- Ties two legs of a small dining table together under its top, and holds the top down.
- Datum: mid-length, at the underside of the top, on the legs' centre line.
- Legs: flat faces 243 mm to either side. Each is bored for two 8 x 40 mm dowels, 20 mm into the leg, at 11.5 and 43.5 mm below the datum and 9 mm inward of it.
- Top: 18 mm plywood, resting on this part. Nothing may show on its upper face.
- A folding frame lies along the outer side, with its near face 2 mm outward of the datum. It closes against this part.
- Knees need the space from 122 mm below the datum downwards.
- Load: 500 N downwards at mid-length, half of a person sitting on the table.
- Heated rooms; 800 pieces a year.

The leg bores set the dowel positions, and the folding frame sets the outer face on the legs' centre line. That makes the rail 18 mm thick around the dowels. Pine, planed and cut to 486 mm, is enough.

At 55 mm high it leaves 7.5 mm of wood outside each dowel hole and stays well above the knees.

Three screws hold the top. Driven from the lower edge, they would have to be about 70 mm long. Instead a 10 mm pocket is drilled up into the apron at mid-length and 200 mm to each side. The head of a 4 x 40 screw then sits 29.5 mm up, and its tip goes 14.5 mm into the plywood, 3.5 mm short of the show face. The pocket leaves 4 mm walls.

The middle pocket is the weakest section: 500 N x 0.486 m / 4 = 60.8 Nm gives about 13 MPa, which pine carries easily.

The model, in FreeCAD:

```python
"""Long apron. The origin is its centre, 27.5 mm below the brief's datum and 9 mm inward of it."""

import FreeCAD as App
import Part
from FreeCAD import Vector

LEG, LEG_X = 44, 265
EASE = 1.5  # on the long edges of all planed stock
RAIL_T = 18
APRON_H = 55
LONG_SPAN = 2 * LEG_X - LEG
DOWEL_D = 8
DOWEL_L = 40
DOWEL_BORE = DOWEL_L / 2 + 1
WIDE_PITCH = 32
TOP_SCREW_D = 4
TOP_SCREW_L = 40
TOP_SCREW_CLEAR = 4.5
TOP_SCREW_X = (-200, 0, 200)
TOP_SCREW_BITE, POCKET_D = 14.5, 10
DRILL_POINT = 0.3  # length of a 118 degree point, in diameters
HEAD_DEEP = APRON_H + TOP_SCREW_BITE - TOP_SCREW_L  # the head lies this far up its pocket
POCKET_DEEP = HEAD_DEEP + DRILL_POINT * 2 * TOP_SCREW_D
DOWEL_DEEP = DOWEL_BORE + DRILL_POINT * DOWEL_D

# A rail along x, bored for two dowels at each end
apron = Part.makeBox(
    LONG_SPAN, RAIL_T, APRON_H, Vector(-LONG_SPAN / 2, -RAIL_T / 2, -APRON_H / 2)
)
long_edges = [e for e in apron.Edges if abs(e.tangentAt(e.FirstParameter).x) > 0.99]
apron = apron.makeFillet(EASE, long_edges)

for z in (-WIDE_PITCH / 2, WIDE_PITCH / 2):
    for side in (-1, 1):
        mouth = Vector(side * LONG_SPAN / 2, 0, z)
        inward = Vector(-side, 0, 0)
        bore = Part.makeCylinder(DOWEL_D / 2, DOWEL_BORE, mouth, inward)
        point = Part.makeCone(
            DOWEL_D / 2, 0, DOWEL_DEEP - DOWEL_BORE, mouth + inward * DOWEL_BORE, inward
        )
        apron = apron.cut(bore.fuse(point))

# Pocket, countersink and clearance hole for a top screw, from the lower edge up
profile = [
    (POCKET_D / 2, 0),
    (POCKET_D / 2, POCKET_DEEP - DRILL_POINT * POCKET_D),
    (TOP_SCREW_D, HEAD_DEEP),
    (TOP_SCREW_CLEAR / 2, HEAD_DEEP + TOP_SCREW_D - TOP_SCREW_CLEAR / 2),
    (TOP_SCREW_CLEAR / 2, APRON_H),
]
sections = []
for (r1, z1), (r2, z2) in zip(profile, profile[1:]):
    base = Vector(0, 0, z1 - APRON_H / 2)
    if r1 == r2:
        sections.append(Part.makeCylinder(r1, z2 - z1, base))
    else:
        sections.append(Part.makeCone(r1, r2, z2 - z1, base))
screw_hole = sections[0].multiFuse(sections[1:])
for x in TOP_SCREW_X:
    apron = apron.cut(screw_hole.translated(Vector(x, 0, 0)))

result = apron
Part.show(result)
```
